- Half of a hollow ball float that rights a pool cleaner under water. This half must lift at least 50 g net.
- The ball is 70 mm across. Heights are taken from its middle plane.
- A web 3.6 mm thick lies in the middle plane, between the halves; the hole in it is 66.5 mm across. A band of 70.5 mm inside diameter runs round about 220 degrees of the ball there.
- The other half is moulded in ABS. It has a round spigot that comes through the web and ends 5.8 mm past the middle plane. It is 65.9 mm across where it leaves the web and 65.7 mm at its tip, with a wall of about 1.6 mm. The joint must be permanent and watertight.
- Water pressure of 0.3 bar, chlorine, full sun.
- 50,000 a year.

The lid is a dome of 35 mm radius, cut off 1.8 mm from the middle so that its rim lands on the web. It is injection moulded in ABS, which can be solvent welded to the other half. The grade must be UV-stabilised, since plain ABS turns brittle in the sun.

The joint sets the wall, since 0.3 bar asks for little: 0.03 x 35/(2 x 3.5) = 0.15 MPa. A socket of 66 mm, 4 mm deep, takes the spigot with less than 0.1 mm a side. It leaves a lip of about 1.6 mm outside the spigot and a 2 mm ledge under its tip, and that takes a wall of 3.5 mm.

The lid displaces 83 cm³ and weighs about 23 g, so it lifts 60 g. The socket has 1 degree of draft and a 0.3 mm lead-in. The mould parts at the rim, where the band hides most of the mark.

The model, in FreeCAD:

```python
"""Float lid. The far half of the float, with the socket of the welded lap."""

import math
import FreeCAD as App
import Part
from FreeCAD import Vector

DRAFT = 1                   # on faces that a mould half leaves
BREAK = 0.3                 # lead-in on thin walls
WEB_T = 3.6
FLOAT_D = 70
FLOAT_WALL, FLOAT_GROOVE, FLOAT_LAP = 3.5, 2, 4
FLOAT_R = FLOAT_D / 2
FLOAT_GROOVE_R = FLOAT_R - FLOAT_GROOVE
FLOAT_GAP = WEB_T / 2


def lean(length, angle=DRAFT):
    return length * math.tan(math.radians(angle))


def float_dome():
    """One half of the float, from its rim to its pole."""
    half = Part.makeBox(2 * FLOAT_D, 2 * FLOAT_D, FLOAT_D, Vector(-FLOAT_D, -FLOAT_D, FLOAT_GAP))
    return Part.makeSphere(FLOAT_R).common(half).cut(Part.makeSphere(FLOAT_R - FLOAT_WALL))


lead_in = Part.makeCone(FLOAT_GROOVE_R + BREAK, FLOAT_GROOVE_R, BREAK, Vector(0, 0, FLOAT_GAP))
socket = Part.makeCone(FLOAT_GROOVE_R, FLOAT_GROOVE_R - lean(FLOAT_LAP), FLOAT_LAP - BREAK,
                       Vector(0, 0, FLOAT_GAP + BREAK))
lid = float_dome().cut(lead_in.fuse(socket)).removeSplitter()

result = lid
Part.show(result)
```
